This is the bottom of an upper buffer tank whose two long sides are removable glass plates, and it must seal against both. It fits between two acrylic end blocks that stand 308 mm apart and are 72 mm wide; a sponge gasket, 7.5 mm wide and 5 mm thick, leaves each block 12 mm above the common underside and crosses this part, and the glass, clamped at the blocks, comes to rest 0.8 mm off the 72 mm width there and bows out to about 1.15 mm midway between them. The sponge needs 25 to 40% of squeeze and then pushes with about 40 kPa, at times on one side only; the tank holds 600 ml of TBE buffer at up to 50 °C, its rim is 60 mm above the underside, and the shop makes 300 a year.

The gasket has to run on from block to floor without a step, so I use the blocks' own material, acrylic, and solvent cement. The floor is milled from 20 mm sheet to 308 x 72 mm.

Each long edge has a groove 8 wide and 2.5 deep, centred 12 mm above the underside. With the 0.8 mm gap at the blocks, the sponge has 3.3 mm of room: 34% of squeeze. Midway, where the glass bows, it has about 3.65 mm: 27%, which is still enough but leaves little to spare above 25%, so the groove must not be cut deeper. The groove leaves 8 mm of edge below and 4 mm above. It is cut from the underside as datum, like the blocks' grooves, so that the scatter of cast sheet in thickness doesn't shift it.

With one glass clamped, the sponge pushes with 0.04 x 7.5 x 308 = 92 N. As a beam 72 mm deep the floor sees about 0.2 MPa, so strength decides nothing here. The thickness is there for the groove and for tall cement joints at the ends.

The model, in CadQuery:

```python
"""Tank floor."""

import cadquery as cq

NOTCH_W = 308
TANK_W = 72
TANK_FLOOR = 20
GROOVE_W = 8
GROOVE_DEEP = 2.5
GROOVE_Z = 12

grooves = (
    cq.Workplane("XY", origin=(0, 0, GROOVE_Z))
    .pushPoints([(0, -TANK_W / 2), (0, TANK_W / 2)])
    .box(NOTCH_W, 2 * GROOVE_DEEP, GROOVE_W)
)

result = (
    cq.Workplane("XY")
    .box(NOTCH_W, TANK_W, TANK_FLOOR, centered=(True, True, False))
    .cut(grooves)
)
```
